Two of these pads sit under a robot vacuum and take charging current from its dock: 19 V, 0.6 A. With 200,000 robots a year, that makes 400,000 pads.

The plastic floor is 2 mm thick. For each pad it has two parallel slots, 14.4 mm long and 1.2 mm wide, centred 8.9 mm either side of the pad's middle. The sprung dock contact lands within 3 mm of its nominal point, and up to 4 mm further back along the line between the slots. It slides on as the robot drives in. A lead of 1.3 mm is soldered on from inside the floor. The pad may stand up to 1 mm below the floor. A wet mop works nearby, so expect damp and grit.

One strip of sheet can be contact, fastening and solder tag at once. I stamp it from 0.4 mm DC01 steel and plate it with nickel after stamping, so that the cut edges are covered against the damp. The last fold is made at assembly, after the plating. It stretches the outside of the bend by 0.2 / 0.5 = 40%, more than nickel plate bears, so the plate cracks there and bares the steel. So once the lead is soldered, each fold gets a bead of neutral-cure silicone over its bend and the slot, four beads a robot. The bend starts 0.3 mm below the floor's inner face, so the bead is pressed down into the 0.5 mm gap that the slot leaves outside the tab. I choose a low-volatile grade, because silicone vapour can foul the contacts of the robot's switches and brushed motors.

The face is 14 mm wide and 18 mm long. The long way lies along the docking direction, where the contact can be 7 mm off; across it, 3 mm of error leaves 4 mm. Both ends turn up with a 0.3 mm inner radius, so the sprung contact rides over a rounded edge when it slides on.

The ends pass through the slots as full-width tabs, and are folded inward over the floor once the pad is in place. The inside height is 2 mm, the floor's thickness. Each fold lies flat for 2.5 mm, long enough for the solder joint. The floor under it is ABS, which softens near 100 °C, far below soldering heat. So the tab and the lead are tinned beforehand, the iron stays on for two seconds at most, and the fold is held down until the joint is cold; otherwise it can work loose. No screw or rivet is needed.

CAD program (build123d, mm):

```python
"""Charge pad. Its two tabs pass through the floor and are folded over; silicone then covers the bends, where the nickel cracks."""

import math
from build123d import *

WALL = 2
PAD = (14, 18)
PAD_T = 0.4


def polar(r, angle, centre=(0, 0)):
    return centre[0] + r * math.cos(math.radians(angle)), centre[1] + r * math.sin(math.radians(angle))


def strip_profile(thickness, steps):
    """Side view of a bent strip whose underside starts at the origin; steps are lengths and (angle, inner radius)."""
    with BuildSketch() as side:
        with BuildLine():
            for up in (0, thickness):
                at, way = (0, up), 0
                for step in steps:
                    if isinstance(step, tuple):
                        angle, inner = step
                        r = inner + (thickness - up if angle > 0 else up)
                        at, way = tuple(JernArc(at, polar(1, way), r, angle) @ 1)[:2], way + angle
                    else:
                        at = tuple(Line(at, polar(step, way, at)) @ 1)[:2]
                end = (end, at) if up else at
            Line((0, 0), (0, thickness))
            Line(*end)
        make_face()
    return side.sketch


PAD_BEND, PAD_TAB = (90, 0.3), 2.5
PAD_FLAT, PAD_LEG = PAD[1] - 2 * (PAD_T + PAD_BEND[1]), WALL - 2 * PAD_BEND[1]
steps = [PAD_BEND, PAD_LEG, PAD_BEND, PAD_TAB]

with BuildPart() as pad:
    extrude(Plane.XZ * strip_profile(PAD_T, [PAD_FLAT / 2, *steps]), PAD[0] / 2, both=True)
    mirror(about=Plane.YZ)

result = pad.part
```
